Each pole of our breaker is closed by a moulded glass-polyester coupler, and this pin joins the coupler to its steel crank. The coupler is 54 mm wide with a 10.1 mm bore, and bears on about 36 mm of the pin's length. The crank's two ears sit in slots in the coupler. They are 4 mm thick, 42 mm apart over their outer faces, with 10 mm eyes.

With the contacts shut, four main fingers press with 110 N each, 156 mm from the arm's hinge, and an arcing finger with 138 N at 218 mm. The coupler acts at 90 mm, so the pin carries (440 x 156 + 138 x 218) / 90 = 1.1 kN. The joint turns about 70° at each operation and is greased.

The pin goes in sideways once poles and mechanism are in place, from the 73 mm gap between neighbouring couplers. It must come out again for service. Three per breaker make 3,000 a year.

The coupler's bore and the crank's eyes set the diameter at 10 mm nominal. The pin then presses on the moulding with 1,100 / (36 x 9.92) = 3 MPa, which glass-polyester bears easily.

The shank is ground to 9.92 mm, so it turns freely in the 10 mm eyes. Those eyes are only 4 mm thick and the joint turns 70° each time, so the shank is induction-hardened against wear. C45 takes that treatment and turns easily from bar.

A 14 mm head holds one side, and a clip in an 8 mm groove holds the other. The pin can then be pushed in from one side and removed without damage. Head and clip stand 54.5 mm apart. The radius under the head meets the square edge of the coupler's 10.1 mm bore about 0.3 mm before the head does, which leaves the 54 mm coupler about 0.2 mm of end play. Overall the pin is 59 mm long and enters through the 73 mm gap. A 0.6 mm radius under the head avoids a sharp corner in the hardened steel.

The part in build123d (millimetres):

```python
"""Coupler pin."""

import math
from build123d import *

PLAY = 0.2
RUN = 0.08
COUPLER_X = 27
MECH_X = 45
MECH_T = 5
MECH_OUT = MECH_X + MECH_T
LINK_T = 4
GUIDE_LINK_X = 6.3
DRIVE_LINK_X = 10.6


def outline(*corners):
    """A face through corners (u, v) or (u, v, radius)."""
    points, runs, edges = [Vector(c[0], c[1]) for c in corners], [], []
    for k, (corner, at) in enumerate(zip(corners, points)):
        if len(corner) > 2 and corner[2]:
            back, on = (points[k - 1] - at).normalized(), (points[(k + 1) % len(points)] - at).normalized()
            half = math.radians(back.get_angle(on)) / 2
            reach, crown = corner[2] / math.tan(half), corner[2] / math.sin(half) - corner[2]
            runs.append((at + back * reach, at + (back + on).normalized() * crown, at + on * reach))
        else:
            runs.append((at,))
    if sum(a.cross(b).Z for a, b in zip(points, points[1:] + points[:1])) < 0:
        runs = [run[::-1] for run in runs[::-1]]
    for run, following in zip(runs, runs[1:] + runs[:1]):
        if len(run) == 3:
            edges.append(Edge.make_three_point_arc(*run))
        if (following[0] - run[-1]).length > 1e-6:
            edges.append(Edge.make_line(run[-1], following[0]))
    return Face(Wire(edges))


def spun(*corners, axis=Axis.Z, mode=Mode.ADD):
    """Revolves a profile of (radius, place along the axis[, corner radius])."""
    plane = Plane.XZ if axis == Axis.Z else Plane.XY if axis == Axis.Y else Plane.ZX
    return revolve(plane * outline(*corners), axis, mode=mode)


def turned(start, *steps, bore=0, lead=0.4, axis=Axis.Z):
    """A stepped round: each step is (diameter, where it ends); both ends, and each press seat, have a lead-in."""
    profile, at, sizes = [], start, [d for d, _ in steps]
    for (d, end), before, after in zip(steps, sizes[:1] + sizes, sizes[1:] + sizes[-1:]):
        profile += [(d / 2, at + 0.5 * (0 < d - before < 0.5)), (d / 2, end - 0.5 * (0 < d - after < 0.5))]
        at = end
    first, last = profile[0][0], profile[-1][0]
    if lead:
        profile = [(first - lead, start), (first, start + lead), *profile[1:-1], (last, at - lead), (last - lead, at)]
    return spun((bore / 2, start), *profile, (bore / 2, at), axis=axis)


CLIPS = {3.2: (7, 0.6), 5: (11, 0.7), 6: (12, 0.7), 8: (16, 1), 10: (20, 1.2), 12: (23, 1.3)}


def groove_width(groove):
    return CLIPS[groove][1] + 0.05


def round_shoulder(part, d, z):
    """Fillets the root of a hardened pin's shoulder."""
    fillet(part.edges().filter_by(GeomType.CIRCLE).sort_by_distance((d / 2, 0, z))[0], 0.6)


KNEE_GRIP, GUIDE_GRIP, COUPLER_GRIP, FRAME_GRIP = (2 * x + PLAY for x in (DRIVE_LINK_X + LINK_T, GUIDE_LINK_X + LINK_T, COUPLER_X, MECH_OUT))
d = 10
grip = COUPLER_GRIP
tail = 1.5
run = RUN

end = grip + groove_width(d - 2)
with BuildPart() as part:
    turned(-2.3, (d + 4, -0.3), (d - run, grip), (d - 2, end), (d - run, end + tail))
    round_shoulder(part, d, -0.3)

result = part.part
```
